On a small camera quadcopter, the canopy with its video gear, about 12 g, floats on four equal mounts, so that the rotors' shake at 383 Hz and above does not reach the picture. Each mount joins two plastic plates with slit eyes: taking the lower plate's top as zero, that plate is 1 mm thick with a 3.8 mm eye, and the upper one runs from 4.0 to 5.2 mm with a 3.2 mm eye in a well at least 4.85 mm across; both slits are 1.2 mm wide, and the guard rings beside the mount leave it 7.7 mm. A finger on the canopy can load one mount with up to 10 N, which may close it but not harm it, and 120,000 are needed a year for use in dry rooms.

To isolate well, the canopy should bounce at about a third of 383 Hz. With 3 g on each mount, 1.6 N/mm gives √(1600 / 0.003) / 2π, about 116 Hz, and somewhat more as rubber stiffens in quick motion. A solid plug would be far too stiff, so the middle is a hollow barrel, 6.3 mm across with a 0.55 mm wall, in silicone of 40 Shore A. The stiffness is an estimate to be tested. Under a finger the barrel closes after 2.9 mm and then bears solidly.

Necks of 3.8 and 3.2 mm fill the two eyes. The foot is a flat disc, 6 mm across and 1 mm thick, so it passes edgewise through the 1.2 mm slit. The head is 4.7 mm across and fits the well.

It is compression moulded round a core with a bulb. The 2.6 mm throat through the foot is wide enough for the soft part to be blown off that bulb.

CAD program (FreeCAD, mm):

```python
"""Damper. A flat foot, a neck for the frame's eye, a thin hollow barrel, a neck for the canopy's eye, and a head; z = 0 on the frame's web."""

import math

import FreeCAD as App
import Part
from FreeCAD import Vector

RING_TOP = 16.1
WEB_T = 1
EYE_D = 3.2
WEB_EYE_D = 3.8
DAMPER_FOOT_D, DAMPER_FOOT_T, DAMPER_D, DAMPER_HEAD_D, DAMPER_HEAD_T, DAMPER_BORE = 6, 1, 6.3, 4.7, 1.2, 1.4
DAMPER_WALL, DAMPER_THROAT = 0.55, 2.6
DAMPER_SHOULDERS = (1, 0.7)  # radii below and above
CANOPY_FOOT, CANOPY_EYE_T = 20.1, 1.2

bore, throat, foot, neck, web_neck = (d / 2 for d in (DAMPER_BORE, DAMPER_THROAT, DAMPER_FOOT_D, EYE_D, WEB_EYE_D))
radius, room, barrel = DAMPER_D / 2, DAMPER_D / 2 - DAMPER_WALL, CANOPY_FOOT - RING_TOP
sole, head = -WEB_T - DAMPER_FOOT_T, barrel + CANOPY_EYE_T + DAMPER_HEAD_T
low, high = DAMPER_SHOULDERS

# x, z and corner radius
outline = [
    (throat, sole, 0), (foot, sole, 0.25), (foot, -WEB_T, 0), (web_neck, -WEB_T, 0),
    (web_neck, 0, 0), (radius, 0, low), (radius, barrel, high), (neck, barrel, 0),
    (neck, head - DAMPER_HEAD_T, 0), (DAMPER_HEAD_D / 2, head - DAMPER_HEAD_T, 0),
    (DAMPER_HEAD_D / 2, head, 0.2), (bore, head, 0),
    (bore, barrel - DAMPER_WALL, 0), (room, barrel - DAMPER_WALL, high - 0.4),
    (room, DAMPER_WALL, low - 0.45), (throat, DAMPER_WALL, 0),
]
points = [Vector(x, 0, z) for x, z, size in outline]

edges = []
last = points[-1]
for i, corner in enumerate(points):
    size = outline[i][2]
    if size:
        # every corner is square
        back = (points[i - 1] - corner).normalize() * size
        ahead = (points[(i + 1) % len(points)] - corner).normalize() * size
        middle = corner + (back + ahead) * (1 - math.sqrt(0.5))
        edges.append(Part.LineSegment(last, corner + back).toShape())
        edges.append(Part.Arc(corner + back, middle, corner + ahead).toShape())
        last = corner + ahead
    else:
        edges.append(Part.LineSegment(last, corner).toShape())
        last = corner

damper = Part.Face(Part.Wire(edges)).revolve(Vector(0, 0, 0), Vector(0, 0, 1), 360)

result = damper
Part.show(result)
```
